Please design the tilting carrier of a robot's zoom camera. Origin on the tilt axis; x along it toward the motor, y rearward, z up with the camera level.

The camera body is 26 wide, from y −19.5 to 24.5 and z 4 to 30. Its lens, 18 diameter and 12 long, looks forward at z 17. Two M3 threads lie in its underside at y 10 and 20, and a 3 mm cable leaves the rear. Fixed cheeks stand at x ±19.5, and a round cover of 44 inside radius surrounds everything.

The motor's 4 mm shaft reaches in to x 10.5, with a rear-facing flat 1.5 from the axis. Opposite, a 4 mm bearing pin comes in to x −10, pushed in once the carrier hangs between the cheeks. A 3 mm stop pin at y −10.5 reaches from x −12.5 into the cheek. Peak torque 0.06 N m, clean air, 120 a year.

The carrier is a ball with flats, full of pockets that face different ways, and the forces are tiny: at the stop pin 0.06/0.0105 = 6 N. Printed PA12 suits that and needs no tool.

A ball of 43 radius, cut to 37 wide, clears cover and cheeks by 1 mm. The camera slides in from the open rear into a pocket 26.8 wide, onto a 3 mm floor with two screw holes. The lens gets a 19 bore. Side walls of about 5 mm remain, and the lower front is hollowed to a 6 mm skin.

The motor's bore is reamed to 4, so the shaft fits closely over 8 mm. A set screw in a metal insert presses on its flat from behind, and a 5 mm channel lets the key in. The bearing pin's bore is 4.2 and the stop pin's 3.2, which leaves room for adhesive, so neither has to be pressed in. A notch at the rear passes the cable.

The model, in FreeCAD:

```python
"""Camera drum. About the tilt axis; open at the rear and below for the camera, its screws and its cable."""

import FreeCAD as App
import Part
from FreeCAD import Vector

CLEAR = {3: 3.4, 4: 4.5, 5: 5.5, 6: 6.6, 8: 9}
GLUE = 0.1    # bond line


def grid(dx, dy, x=0, y=0):
    return [(x + i * dx / 2, y + j * dy / 2) for i in ((-1, 1) if dx else (0,)) for j in ((-1, 1) if dy else (0,))]


def pins(spots, d, z0, z1):
    """Cylinders along z, for holes and bosses."""
    return [Part.makeCylinder(d / 2, abs(z1 - z0), Vector(x, y, min(z0, z1))) for x, y in spots]


DRUM_R = 43
DRUM_HALF = 18.5
LENS_UP = 17
TILT_STOP = (3, 10.5, 12.5)    # a pin of the drum runs in an arc of the cheek: its diameter, radius, and where it begins in x
SHAFT_D = 4
DRUM_SET_AT = 14.5
ZOOM, ZOOM_LENS, ZOOM_SCREWS = (26, 42, 26), (18, 12), grid(0, 10, 0, 15)

floor = LENS_UP - ZOOM[2] / 2

drum = Part.makeSphere(DRUM_R).rotated(Vector(0, 0, 0), Vector(0, 1, 0), 90)
drum = drum.common(Part.makeBox(2 * DRUM_HALF, 100, 100, Vector(-DRUM_HALF, -50, -50)))

outline = [(8, floor - 3), (8, -8), (-8, -8), (-14, -50), (50, -50), (50, floor - 3), (8, floor - 3)]
profile = Part.Face(Part.makePolygon([Vector(-DRUM_HALF, y, z) for y, z in outline]))
drum = drum.cut(profile.extrude(Vector(2 * DRUM_HALF, 0, 0)))

hollow = Part.makeCylinder(DRUM_R - 6, 20, Vector(-10, 0, 0), Vector(1, 0, 0))
hollow = hollow.cut(Part.makeBox(40, 100, 50, Vector(-20, -50, floor - 3)))
drum = drum.cut(hollow)

width = ZOOM[0] + 0.8
drum = drum.cut(Part.makeBox(width, 70, ZOOM[2] + 0.6, Vector(-width / 2, -20, floor)))
drum = drum.cut(Part.makeCylinder(ZOOM_LENS[0] / 2 + 0.5, 30, Vector(0, -19, LENS_UP), Vector(0, -1, 0)))
for pin in pins(ZOOM_SCREWS, CLEAR[3], floor - 3, floor):
    drum = drum.cut(pin)

for side, d in ((1, SHAFT_D), (-1, SHAFT_D + 2 * GLUE)):    # reamed for the motor's shaft; the pin is bonded in
    drum = drum.cut(Part.makeCylinder(d / 2, 10, Vector(side * 10, 0, 0), Vector(side, 0, 0)))

# the stop pin is bonded in
drum = drum.cut(Part.makeCylinder(TILT_STOP[0] / 2 + GLUE, 10, Vector(-TILT_STOP[2], -TILT_STOP[1], 0), Vector(-1, 0, 0)))

# seat of the set screw's insert
drum = drum.cut(Part.makeCylinder(1.6, 8, Vector(DRUM_SET_AT, 8, 0), Vector(0, -1, 0)))
drum = drum.cut(Part.makeCylinder(2, 4, Vector(DRUM_SET_AT, 8, 0), Vector(0, -1, 0)))

# way for the key
drum = drum.cut(Part.makeCylinder(2.5, DRUM_R, Vector(DRUM_SET_AT, 8, 0), Vector(0, 1, 0)))

# way for the cable
drum = drum.cut(Part.makeBox(16, 24, 2 * floor, Vector(-8, 26, -floor)))

result = drum.removeSplitter()
Part.show(result)
```
